Halfway along a helicopter drone's 9 mm tail boom, one fitting holds the satellite receiver and takes two braces that steady the boom sideways. The braces end in 3 mm thick eyes, held by M2 x 6 screws on a line square to the boom through its axis; the eyes bear on faces 9 mm either side of the centre, and one pulls with up to 35 N while the other pushes. The receiver is a 30 g disc, 45 mm across and 14 mm high, stuck on level with tape above the boom. Motor wires run inside the boom, so nothing may pierce it. Ten a year are needed, for sandy, salty air.

With no screw allowed into the boom, the fitting has to grip by friction. A 20 mm long sleeve, 13 mm outside with a 9 mm bore, is slit by 1 mm along its underside. An M2 bolt through an 8 mm wide lug, 7.5 mm below the boom's axis, draws it shut. PA12 flexes enough to close without cracking, and sintering makes sleeve, lug and platform as one. It is built with the bore upright, which keeps the bore round.

Two 7 mm bosses reach out to the braces' faces at ±9 mm. Each takes a heat-set M2 insert in a 3.5 mm deep hole, which stops 1 mm short of the sleeve's bore.

The platform is 2.5 mm thick and 8 mm above the boom's axis. It is 52 mm long and tapers from 26 to 16 mm, which gives the tape enough area for a 30 g disc. A 12 mm wide web joins it to the sleeve.

The model, in CadQuery:

```python
"""Saddle, drawn in its place on the helicopter: z is up, the boom's axis runs along x at y = 0, z = 108.5, and the braces' screws lie at x = 236."""

import cadquery as cq

SIDES = (-1, 1)
CLEAR = {2: 2.2, 2.2: 2.5, 2.5: 2.8, 2.9: 3.2, 3: 3.4}
EYE_D = 7
BOOM_Z = 108.5
BOOM_D = 9
SLIT, PINCH_GRIP = 1, 8  # the sleeve is slit, and drawn shut by a bolt outside the boom
SADDLE_X, SADDLE_L, SADDLE_W, SADDLE_BOSS, SADDLE_TOP, SADDLE_PLATE = 236, 20, 13, 9, 116.5, (-18, 34, 26, 2.5)
SADDLE_PINCH_Z = BOOM_Z - 7.5

x0, x1, width, thick = SADDLE_PLATE
plate = (
    cq.Workplane("XY", origin=(SADDLE_X, 0, SADDLE_TOP))
    .polyline([(x0, -width / 2), (x1, 5 - width / 2), (x1, width / 2 - 5), (x0, width / 2)])
    .close()
    .extrude(-thick)
    .edges("|Z")
    .fillet(5)
)
sleeve = cq.Workplane("YZ", origin=(SADDLE_X, 0, BOOM_Z)).circle(SADDLE_W / 2).extrude(SADDLE_L / 2, both=True)
web = cq.Workplane("XY", origin=(SADDLE_X, 0, BOOM_Z)).rect(SADDLE_L, SADDLE_W - 1).extrude(SADDLE_TOP - BOOM_Z)
eye = cq.Workplane("XZ", origin=(SADDLE_X, 0, BOOM_Z)).circle(EYE_D / 2).extrude(SADDLE_BOSS, both=True)
pinch = (
    cq.Workplane("XZ")
    .polyline([
        (SADDLE_X - 7, BOOM_Z),
        (SADDLE_X - 4, SADDLE_PINCH_Z - 2.6),
        (SADDLE_X + 4, SADDLE_PINCH_Z - 2.6),
        (SADDLE_X + 7, BOOM_Z),
    ])
    .close()
    .extrude(PINCH_GRIP / 2, both=True)
    .edges("|Y")
    .edges("<Z")
    .fillet(2)
)
saddle = plate.union(sleeve).union(web).union(eye).union(pinch)

bore = cq.Workplane("YZ", origin=(SADDLE_X, 0, BOOM_Z)).circle(BOOM_D / 2).extrude(SADDLE_L, both=True)
slit = cq.Workplane("XY", origin=(SADDLE_X, 0, BOOM_Z)).rect(2 * SADDLE_L, SLIT).extrude(-2 * BOOM_D)
bolt = cq.Workplane("XZ", origin=(SADDLE_X, 0, SADDLE_PINCH_Z)).circle(CLEAR[2] / 2).extrude(PINCH_GRIP / 2, both=True)
saddle = saddle.cut(bore).cut(slit).cut(bolt)
for s in SIDES:
    hole = cq.Workplane("XZ", origin=(SADDLE_X, s * SADDLE_BOSS, BOOM_Z)).circle(3 / 2).extrude(s * 3.5)
    saddle = saddle.cut(hole)  # heat-set insert M2

result = saddle
```
